Wanted: a small lever that presses a roller down on the side rail of a wafer carriage, so that the carriage can't lift or rattle at home. There are four in each stage, 600 a year.

All sizes are from its pivot, a 5 mm shoulder screw that leaves 9.2 mm between its head and the wall of the block. The roller is a 4 x 11 x 4 mm ball bearing with a 1.5 mm shim, on an M4 x 12 screw, 13 mm to one side at the pivot's height. It should press with at least 25 N. On the other side, at 16 mm, stands a compression spring 6 mm across. Its foot is 9.5 mm below the pivot's axis, and at a fitted length of 10 mm it gives 24 N.

When the carriage rolls out, the roller must sink less than 0.6 mm, the height of the rail's ramp that lifts it again. The block has a ledge 5 mm below the axis, under the roller's side. The carriage passes 14.5 mm above the axis. Clean room, no lubrication.

The spring's 24 N at 16 mm gives 24 x 16 / 13 = 29.5 N at the roller, above the 25 N asked for.

The rocker is a plain milled bar, 41 x 9 x 10.5 mm. Pivot and roller holes are made in one set-up, which keeps the roller's axis parallel to the pivot. I chose 303 because the bore turns directly on the shoulder screw: there is no plating to wear through and shed particles. The 9 mm width leaves 0.2 mm of play on the pivot.

Its flat underside lies 4.5 mm below the axis, 0.5 mm above the block's ledge. Off the rail, the nose, 20 mm from the pivot, lands there, and the roller has sunk only 0.5 x 13 / 20 = 0.33 mm.

The spring goes 5 mm deep into a 6.5 mm pocket, so half of its length is guided. The roller's M4 thread runs right through; its screw uses 12 - 5.5 = 6.5 mm of the 9 mm and doesn't reach the block's wall.

The part in FreeCAD (millimetres):

```python
"""Rocker. The origin is on the underside, at the nose's end and mid-width; the pivot's axis lies at y = -20, z = 4.5. Z is up."""

import FreeCAD as App
import Part
from FreeCAD import Vector

SUPPORT_Z = 195
OUTRIGGER_L = 41
OUTRIGGER_H = 26
HEEL_L = 10
HEEL_H = 11.5
HEEL_Y = HEEL_L / 2 - OUTRIGGER_L
ROLLER_BEARING = (4, 11, 4)
ROLLER_Y = -7
ROCKER_W, ROCKER_Z, ROCKER_PIVOT_Y = 9, 15.5, -20
PIVOT_D = 5
ROCKER_SPRING_Z, ROCKER_SPRING_L, ROCKER_POCKET_D = HEEL_H - 1, 10, 6.5
SIDE_RAIL_Z = 205.5
TREAD_T = 4
ROLLERS_Z = (SIDE_RAIL_Z - SUPPORT_Z - ROLLER_BEARING[1] / 2, SIDE_RAIL_Z - SUPPORT_Z + TREAD_T + ROLLER_BEARING[1] / 2)
X, Z = Vector(1, 0, 0), Vector(0, 0, 1)

half, z = ROCKER_W / 2, ROLLERS_Z[1] - ROCKER_Z
rocker = Part.makeBox(ROCKER_W, OUTRIGGER_L, OUTRIGGER_H - ROCKER_Z, Vector(-half, -OUTRIGGER_L, 0))
rocker = rocker.cut([
    Part.makeCylinder(4 / 2, ROCKER_W, Vector(-half, ROLLER_Y, z), X),
    Part.makeCylinder(PIVOT_D / 2, ROCKER_W, Vector(-half, ROCKER_PIVOT_Y, z), X),
    Part.makeCylinder(ROCKER_POCKET_D / 2, ROCKER_SPRING_Z + ROCKER_SPRING_L - ROCKER_Z, Vector(0, HEEL_Y, 0), Z),
])

result = rocker
Part.show(result)
```
